Two splayed legs of an engine stand need a tie between them that also bears the post holding the engine. It is welded at each end to a 6 mm upright plate; at the tie's centre line these plates' faces are 222 mm to either side of the middle and diverge forward by 10 degrees each. They reach from 103 to 185 mm above the floor. The post's foot plate, 180 x 80 mm, sits on top at 167 mm and is held by two M14 bolts, 67 mm either side of the middle, each with a 24 mm spacer tube put in from below. The 50 mm wide post presses down with up to 23 kN and, drawn back by its two braces, pushes the tie rearward with up to 4.5 kN at the same time. Underneath, a light wheel bracket is held by two M8 screws in the middle, 12 mm ahead of and behind the centre line. The maker needs 10,000 a year.

The foot plate asks for an 80 mm wide seat, and the load asks for depth. An 80 x 60 x 4 mm tube in S355 gives both and stays within the height of the end plates, leaving room for weld above and below.

I check it as if its ends could turn freely: 11.5 kN x 210 mm is about 2.4 kN m. Through the two screw holes in the lower wall the section keeps about 16,300 mm³, so the stress is about 148 MPa. The rearward push adds 2.25 kN x 210 mm, about 0.47 kN m, in the level plane. There the section has about 890,000 mm⁴, which makes 18 MPa at the lower wall's rear edge, 34 mm from the centre line. Together that is about 166 MPa, under half of the steel's 355 MPa yield strength.

Both ends are sawn at 10 degrees, so they meet the plates flat. The bolt holes are 15 mm in the upper wall and 24.5 mm in the lower, which lets the spacers in from below to be welded there. Then the bolts can be pulled tight without crushing the tube. The bracket's M8 holes are tapped straight into the 4 mm lower wall, which saves nuts inside a closed tube.

The part in CadQuery (millimetres):

```python
"""Crossmember. The origin is the tube's middle, 137 mm above the floor; X runs across, Y forward and Z up."""

from math import cos, radians, tan
import cadquery as cq

CLEAR = {8: 9, 10: 10.5, 12: 13, 14: 15}
TUBE_W = 40
MEMBER_WALL = 4
RAIL_X = 201
SPLAY = 10
SHEET_T = 6
PACKER_T = 2
MEMBER_Y, MEMBER_W, MEMBER_H = 302, 80, 60
SPACER_HOLE = 24.5
CHEEK_OUT = (TUBE_W + PACKER_T) / 2 + SHEET_T
MEMBER_HALF = RAIL_X + (MEMBER_Y - TUBE_W / 2) * tan(radians(SPLAY)) - (CHEEK_OUT + PACKER_T / 2) / cos(radians(SPLAY))
FORK_SCREWS = [(0, -12), (0, 12)]  # M8, tapped into the crossmember
FOOT_PITCH = 134


def tube_corner(wall):
    return round(1.5 * wall)


def box_tube(length, w, h, wall):
    outer = cq.Workplane("XY").box(length, w, h).edges("|X").fillet(tube_corner(wall))
    bore = (
        cq.Workplane("XY")
        .box(length + 2, w - 2 * wall, h - 2 * wall)
        .edges("|X")
        .fillet(tube_corner(wall) - wall)
    )
    return outer.cut(bore)


# Plan outline with the splayed ends, wider than the tube
end_shift = MEMBER_W * tan(radians(SPLAY))
plan = (
    cq.Workplane("XY")
    .polyline([
        (MEMBER_HALF - end_shift, -MEMBER_W),
        (MEMBER_HALF + end_shift, MEMBER_W),
        (-MEMBER_HALF - end_shift, MEMBER_W),
        (-MEMBER_HALF + end_shift, -MEMBER_W),
    ])
    .close()
    .extrude(MEMBER_H, both=True)
)

# Underside, facing down
underside = cq.Workplane(cq.Plane(origin=(0, 0, -MEMBER_H / 2), xDir=(1, 0, 0), normal=(0, 0, -1)))

member = (
    box_tube(2 * (MEMBER_HALF + MEMBER_W), MEMBER_W, MEMBER_H, MEMBER_WALL)
    .intersect(plan)
    .copyWorkplane(underside)
    .pushPoints([(-FOOT_PITCH / 2, 0), (FOOT_PITCH / 2, 0)])
    .cboreHole(CLEAR[14], SPACER_HOLE, MEMBER_H / 2)
    .copyWorkplane(underside)
    .pushPoints(FORK_SCREWS)
    .hole(8, MEMBER_H / 2)
)

result = member
```
